This plate carries a chest lock on the inner face of a 20 mm pine front, and all positions here are from the key's axis, as seen from the front of the chest. The key has a 6 mm stem and a bit 3 mm thick reaching 15 mm downward; three posts, 10 mm in diameter with 4 mm ends, stand at 27 mm left and right, 20 mm up, and at 40 mm left, 42.8 mm up; the bolt and its cover sweep 48 mm to either side, and a catch on the lid comes down to 53 mm above the axis, close to the wood. Someone lifting the locked lid pulls the bolt up with 110 N, 17 mm off the wood, and 60 plates are needed a year.

The 110 N acts 17 mm off the wood and tries to peel the plate away at the bottom. A tall plate keeps that small: from its top edge to the lower screws is 71 mm, so they share 110 x 17 / 71 = 26 N.

It is 2.5 mm S235 steel, laser cut to 132 x 80 mm and blackened. The top edge is 52 mm above the key, 1 mm below the catch. The four 4.5 mm screw holes are 57 mm to either side, so a driver reaches them past the cover with the lock already assembled.

The posts' holes are 4 mm, countersunk to 6 mm on the wood side. The posts are peened into them flush, and the plate lies flat. The keyhole gives stem and bit 0.3 mm on each side.

The part in CadQuery (millimetres):

```python
"""Lock plate."""

import cadquery as cq

SCREW_HOLE = 4.5
IRON = 2.5  # sheet thickness
LOCK_W = 132
LOCK_LOW = -28
LOCK_TOP = 52
LOCK_SCREWS = [(x, z) for x in (-57, 57) for z in (-19, 43)]
STAKE_D, STAKE_SINK = 4, 1
POSTS = [(-27, 20), (27, 20), (-40, 42.8)]  # the bolt's spring snaps past the third
STEM_D = 6
BIT_R = 15
BIT_T = 3
KEYHOLE_PLAY = 0.6


def keyhole(play):
    reach = BIT_R - BIT_T / 2
    stem = cq.Workplane("XY").circle((STEM_D + play) / 2).extrude(-IRON)
    bit = (
        cq.Workplane("XY")
        .center(0, -reach / 2)
        .slot2D(reach + BIT_T + play, BIT_T + play, 90)
        .extrude(-IRON)
    )
    return stem.union(bit)


plate = (
    cq.Workplane("XY")
    .center(0, (LOCK_LOW + LOCK_TOP) / 2)
    .rect(LOCK_W, LOCK_TOP - LOCK_LOW)
    .extrude(-IRON)
    .edges("|Z")
    .fillet(6)
    .cut(keyhole(KEYHOLE_PLAY))
)
plate = (
    plate.faces(">Z")
    .workplane(origin=(0, 0, 0))
    .pushPoints(LOCK_SCREWS)
    .hole(SCREW_HOLE)
)
plate = (
    plate.faces(">Z")
    .workplane(origin=(0, 0, 0))
    .pushPoints(POSTS)
    .cskHole(STAKE_D, STAKE_D + 2 * STAKE_SINK, 90)
)

result = plate
```
